We need a lift-off lid for a freezer box of 81 vials, 9 x 9 at 14 mm pitch, whose places are read through it. Heights are from its lower edge, distances from the centre.

- Base: rim 132 square, 1.5 wide, rear corners cut 5.5 at 45°, with a notch 21 long and 1.2 deep mid-side.
- Vial grid: deck at 9, sides at 64.1, rear corners cut 4.4. Front and rear beads at ±39.5, 12 long, crest at 64.74 from 6.8 to 7.2.
- Caps: up to 24.5.
- Rack: nothing above 28.
- Box above: foot ring 1.2 wide, outside at 61.2; its floor is 0.4 higher.

It opens with 15 N at most, yet holds 4.5 N upside down. A hand presses its middle with 50 N; stacked boxes add 20 N. Gas must escape. The front needs 75 x 15 mm for writing. It sees -196 °C and 121 °C steam. Yearly need: 100,000.

Reading through the lid at -196 °C, and steam at 121 °C, lead to clear polycarbonate, injection moulded in a polished tool.

The ceiling is at 25.5, 1 mm over the tallest cap, and 1.1 mm thick. With 0.4 mm ridges the top is at 27.0, 1 mm under the limit. The ridges give the feet above 0.3 mm of play. Under a hand the ceiling bends onto the vials, which share the load.

The beads click into four recesses 0.25 mm deep. Their 17° ramps let the lid ride off by hand and the moulding strip off its core.

Two ribs inside each wall end at 9.2 and keep the grid down while the lid itself is held down, as in a stack. The cut rear corners admit the grid one way only.

Lines 0.1 mm proud mark the 81 fields without notching the thin ceiling. Four 4 mm vents release gas. The front has an 88 x 22 mm textured panel, and each wall a notch to match the base's.

All upright corners have a 2.2 mm round outside. A front corner left sharp can catch a glove, and is 2.4 mm thick in a 1.5 mm wall.

CAD program (CadQuery, mm):

```python
"""Lid."""

import cadquery as cq
from math import radians, sqrt, tan

SIZE, INSIDE_H = 132, 50  # cryobox, for a rack's bay of 135 to 140 by 54 or more; floor to ceiling, 1 over the tallest cryovial
SEAM = 26  # where the lid stands on the base
KEY = 5.5  # the two cut corners at the rear
WALL, PLATE = 1.5, 1.1  # sides; floor and ceiling
DRAFT, FIT_DRAFT = 1.5, 0.5  # walls and holes; ribs and the grid's skirt
CORNER_R, EDGE_R, INNER_R, ROOT_R = 2.2, 0.8, 0.6, 0.3
PLACES, PITCH = 9, 14
SLOT_L, SLOT_H = 21, 2.4  # thumbnail slot in each wall, half in the base and half in the lid
RIB_T, RIB_W, RIB_INSET = 1.3, 2.4, 2.4  # upright ribs: section at the root; its middle from the outside
STACK_H, STACK_PLAY = 0.4, 0.3  # the feet stand inside the ridges of the box below
VENT_D, VENT_MOUTH_D, VENT_AT = 4, 5, 38.5  # four vents in the lid, over four drains in the floor
DIMPLE_D, DIMPLE_DEPTH = 4, 0.1  # the pin gates of lid and floor lie sunk, clear of the bench and the next box
FLOOR = STACK_H + PLATE
FOOT_W = 1.2
DECK = 35
CEILING = FLOOR + INSIDE_H - SEAM
LID_H = CEILING + PLATE
RIDGE_L, RIDGE_W, RIDGE_AT = 3 * PITCH, 3, 63
KEEPER_PLAY = 0.2  # the lid's ribs end this far over the deck
RECESS_L, RECESS_H, RECESS_AT, RECESS_Z = 13.5, 4, 39.5, 6  # detent recesses inside the front and rear walls
RECESS_DEPTH, RECESS_RAMP = 0.25, 0.8  # the ramp holds the lid on, and strips off the core
PANEL_L, PANEL_H, PANEL_T = 88, 22, 0.1
LINE_W, LINE_H = 0.4, 0.1
HALF = SIZE / 2
FIELD = 2 * (RIDGE_AT - RIDGE_W / 2 - STACK_PLAY)  # the square inside the ridges
ENDS, FLANKS = (0, 180), (90, 270)  # rear and front walls; left and right walls


def lean(height, draft=DRAFT):
    return height * tan(radians(draft))


def wall_at(rise):
    """The inner face of a wall of base or lid, so far from the seam."""
    return HALF - WALL - lean(rise)


def keyed_block(z0, z1, inset=0, draft=DRAFT, corner=CORNER_R, edge=EDGE_R):
    """The box's plan at z0, set in by inset and drafted toward z1, with its corners and far edges rounded."""
    half, cut = HALF - inset, KEY - inset * (2 - sqrt(2))
    block = (
        cq.Workplane("XY", origin=(0, 0, z0))
        .polyline([(-half, -half), (half, -half), (half, half - cut), (half - cut, half), (cut - half, half), (-half, half - cut)])
        .close()
        .extrude(z1 - z0, taper=draft)
    )
    return block.edges("not(<Z or >Z)").fillet(corner).faces(">Z").edges().fillet(edge)


def on_walls(tool, along, walls=ENDS + FLANKS):
    """Two of a tool on each wall, with x along the wall and y outward."""
    places = [cq.Location((0, 0, 0), (0, 0, 1), wall) * cq.Location((x, 0, 0)) for wall in walls for x in (-along, along)]
    return cq.Workplane(obj=cq.Compound.makeCompound([tool.val().moved(place) for place in places]))


def wall_ribs(z0, z1, along):
    """Two upright ribs inside each wall, from their root at z0 to z1."""
    narrowing = 2 * lean(abs(z1 - z0), FIT_DRAFT)
    rib = (
        cq.Workplane("XY", origin=(0, HALF - RIB_INSET, z0))
        .rect(RIB_T, RIB_W)
        .workplane(offset=z1 - z0)
        .rect(RIB_T - narrowing, RIB_W - narrowing)
        .loft()
    )
    return on_walls(rib, along)


def meets_wall(edge):
    """Whether an edge lies where a rib runs into the wall or the round above it."""
    center = edge.Center()
    along, outward = sorted((abs(center.x), abs(center.y)))
    return abs(along - RIDGE_L / 2) < RIB_T and HALF - RIB_INSET - 0.1 < outward < HALF - WALL


def recesses():
    """In the lid's end walls, with a ramp along the lower edge."""
    lip, top = wall_at(RECESS_Z), RECESS_Z + RECESS_H
    bottom = lip + RECESS_DEPTH
    recess = (
        cq.Workplane("YZ")
        .polyline([(lip, RECESS_Z), (bottom, RECESS_Z + RECESS_RAMP), (bottom - lean(RECESS_H - RECESS_RAMP), top), (lip - WALL, top)])
        .close()
        .extrude(RECESS_L / 2, both=True)
    )
    return on_walls(recess, RECESS_AT, ENDS)


top = cq.Workplane("XY", origin=(0, 0, LID_H))

# writing panel on the front wall
upper = lean(PANEL_H) - HALF
panel = (
    cq.Workplane("YZ")
    .polyline([(-HALF - PANEL_T, 0), (PANEL_T - HALF, 0), (upper + PANEL_T, PANEL_H), (upper - PANEL_T, PANEL_H)])
    .close()
    .extrude(PANEL_L / 2, both=True)
)

lid = (
    keyed_block(0, LID_H)
    .union(panel)
    .cut(keyed_block(0, CEILING, WALL, corner=CORNER_R - WALL, edge=INNER_R))
    .union(wall_ribs(CEILING, DECK + KEEPER_PLAY - SEAM, RIDGE_L / 2))
)
lid = lid.edges().filter(meets_wall).fillet(ROOT_R)
lid = lid.cut(recesses())

# thumbnail slots, straight across the box
for plane in ("XZ", "YZ"):
    lid = lid.cut(cq.Workplane(plane).slot2D(SLOT_L, SLOT_H).extrude(SIZE, both=True))

# stacking ridges
ridges = top.polarArray(RIDGE_AT, 0, 360, 4).rect(RIDGE_W, RIDGE_L).extrude(STACK_H).edges("|Z").fillet(EDGE_R)
lid = lid.union(ridges)

# index lines; they stand proud, so as not to notch the ceiling, and end inside the feet of the box above
length = FIELD - 2 * (FOOT_W + STACK_PLAY)
lines = (
    top.rarray(PITCH, 1, PLACES - 1, 1).rect(LINE_W, length).extrude(LINE_H)
    .union(top.rarray(1, PITCH, 1, PLACES - 1).rect(length, LINE_W).extrude(LINE_H))
)
lid = lid.union(lines)

# the gate's dimple, and the vents
lid = lid.copyWorkplane(top).hole(DIMPLE_D, DIMPLE_DEPTH)
lid = lid.copyWorkplane(top).rarray(2 * VENT_AT, 2 * VENT_AT, 2, 2).cskHole(VENT_D, VENT_MOUTH_D, 90)

result = lid
```
